- Frame and magnetic return path of a short-pulse release solenoid; 3,000 a year, two per breaker.
- Coil: 25.6 × 31.8 mm in section, with its bobbin 55 mm long. The bobbin's last 3 mm at the tail end are a round boss of 15.6 mm, so the coil's full section starts 3 mm clear of the frame's base and its bends.
- Plunger: 11.8 mm, entering through the tail end on the coil's axis.
- Head plate at the other end: 4 mm thick, with two tenons 25.8 mm wide that reach 32 mm across. It must be held for good against the plunger's blows.
- Mounting: two M3 screws, 15 mm apart, into either long side. One site has them 18 mm from the tail face, the other 54 mm.
- Outside section: 33 × 33 mm at most.

A U of soft steel gives frame and flux path in one piece. DC01 strip, 3 mm thick and 32 wide, is bent to 32 mm outside, which leaves 26 mm for the coil. The two legs offer 192 mm² of steel against the plunger's 109, so the plunger saturates first.

The base has a 12.2 mm hole for the plunger. Each leg's end is notched 26 mm wide, which leaves a 3 mm lug at both corners. The head's tenons drop into the notches, 58 mm from the tail face. The lugs stand 1.6 mm proud and are then staked 1 mm inward over the tenons. That holds the head without screws, which blows could loosen.

Both legs carry M3 threads at 18 and at 54 mm, so one yoke fits both sites, either way round. There is one more at 36 mm. Legs are notched in line after bending, so the head sits square.

CAD program (FreeCAD, mm):

```python
"""Solenoid yoke."""

import FreeCAD as App
import Part
from FreeCAD import Vector

COIL_BOX = 32
COIL_L = 62
YOKE = 3
HEAD_L = 4
PLUNGER = 12
TENON, LUG_L, LUG_SPREAD = 26, 1.6, 1  # the head's tenons lie between the yoke's lugs, which are staked over them
PLUNGER_HOLE = PLUNGER + 0.2
YOKE_HOLES = [(-7.5, 18), (7.5, 18), (0, 36), (-7.5, 54), (7.5, 54)]


def panel(x0, x1, z0, z1, width=2 * COIL_BOX):
    """A block over x0 to x1 and z0 to z1, centred across y."""
    return Part.makeBox(x1 - x0, width, z1 - z0, Vector(x0, -width / 2, z0))


def rounded(block, radius):
    """A block with its two bottom edges along x rounded."""
    bottom = block.BoundBox.ZMin
    edges = [e for e in block.Edges
             if abs(e.CenterOfMass.z - bottom) < 0.01 and abs(e.CenterOfMass.y) > 1]
    return block.makeFillet(radius, edges)


staked = True

lug = (COIL_BOX - TENON) / 2
spread = LUG_SPREAD * staked
top = COIL_L + LUG_L * lug / (lug + spread)

# a bent sheet, with an inside radius of one thickness
outside = rounded(panel(-COIL_BOX / 2, COIL_BOX / 2, 0, top, COIL_BOX), 2 * YOKE)
inside = rounded(panel(-COIL_BOX, COIL_BOX, YOKE, top + 10, COIL_BOX - 2 * YOKE), YOKE)
yoke = outside.cut(inside)

# slots for the tenons, narrower between the staked lug ends
yoke = yoke.cut(panel(-TENON / 2, TENON / 2, COIL_L - HEAD_L, COIL_L))
yoke = yoke.cut(panel(spread - TENON / 2, TENON / 2 - spread, COIL_L, top))

yoke = yoke.cut(Part.makeCylinder(PLUNGER_HOLE / 2, 3 * YOKE, Vector(0, 0, -YOKE)))
for x, z in YOKE_HOLES:
    yoke = yoke.cut(Part.makeCylinder(3 / 2, 2 * COIL_BOX, Vector(x, -COIL_BOX, z), Vector(0, 1, 0)))

result = yoke.removeSplitter()
Part.show(result)
```
